A tool rack beside a router stands on four legs under one long rail. Somebody leaning on the rail's end pushes it lengthwise, and the corner at the first leg must not work loose.

- Rail and leg are both 50.8 square steel tube with 3.2 walls. They meet at a right angle, the leg below the rail.
- Datum: the inner corner, where the rail's underside meets the leg's rear face.
- The rail's underside is 539 above the floor.
- Push: 500 N along the rail. Assume that this one leg takes it all and that its foot is free to tilt.
- Quantity: 60 a year.

A 500 N push at 539 mm puts 270 Nm into the corner. I set a diagonal strut across it, laser cut from 9.53 mm S235 and welded at both ends.

The strut is 25 wide and reaches 110 along each tube. Its centre line passes 65 mm from the corner, so it carries 270,000 / 65 = 4.2 kN even if the corner's own weld held only as a hinge. That weld must still be sound, for without it the strut would have to take the 270 Nm in bending, and would yield. On 25 x 9.53 the 4.2 kN is only 17 MPa.

Strength does not set the thickness. The strut lands on the middle of a tube wall only 3.2 thick, and a broader foot presses it in less. Cut at 45 degrees, each end gives 35 mm of contact for the welds on both sides. A full triangle would add weight for no useful stiffness.

The model, in build123d:

```python
"""Rack brace. Lies in the corner between the rack's rail and its first leg."""

import math
from build123d import *

UP = (0, 0, 1)
RIGHT = (1, 0, 0)
REAR = (0, 1, 0)


def pair(half, middle=0):
    return [middle - half, middle + half]


RIB = 9.53
BRACE_REACH, BRACE_W = 110, 25
PLANES = {"X": Plane.YZ, "Y": Plane.XZ, "Z": Plane.XY}
WAYS = {"X": RIGHT, "Y": REAR, "Z": UP}


def outline(corners):
    """A flat face through corners (u, v) or (u, v, radius)."""
    with BuildSketch(mode=Mode.PRIVATE) as sketch:
        with BuildLine():
            Polyline([c[:2] for c in corners], close=True)
        make_face()
        for u, v, radius in (c for c in corners if len(c) == 3):
            fillet(sketch.vertices().sort_by_distance((u, v, 0))[0], radius)
    return sketch.sketch


def raise_sketch(axis, sketch, span, mode=Mode.ADD):
    """Extrudes a sketch over span along axis. Its u and v are y z for X, x z for Y, x y for Z."""
    extrude(Pos(Vector(WAYS[axis]) * min(span)) * PLANES[axis].location * sketch, abs(span[1] - span[0]), dir=WAYS[axis], mode=mode)


def prism(axis, corners, span, mode=Mode.ADD):
    raise_sketch(axis, outline(corners), span, mode)


inner = BRACE_REACH - BRACE_W * math.sqrt(2)
with BuildPart() as part:
    prism("X", [(inner, 0), (BRACE_REACH, 0), (0, -BRACE_REACH), (0, -inner)], pair(RIB / 2))

result = part.part
```
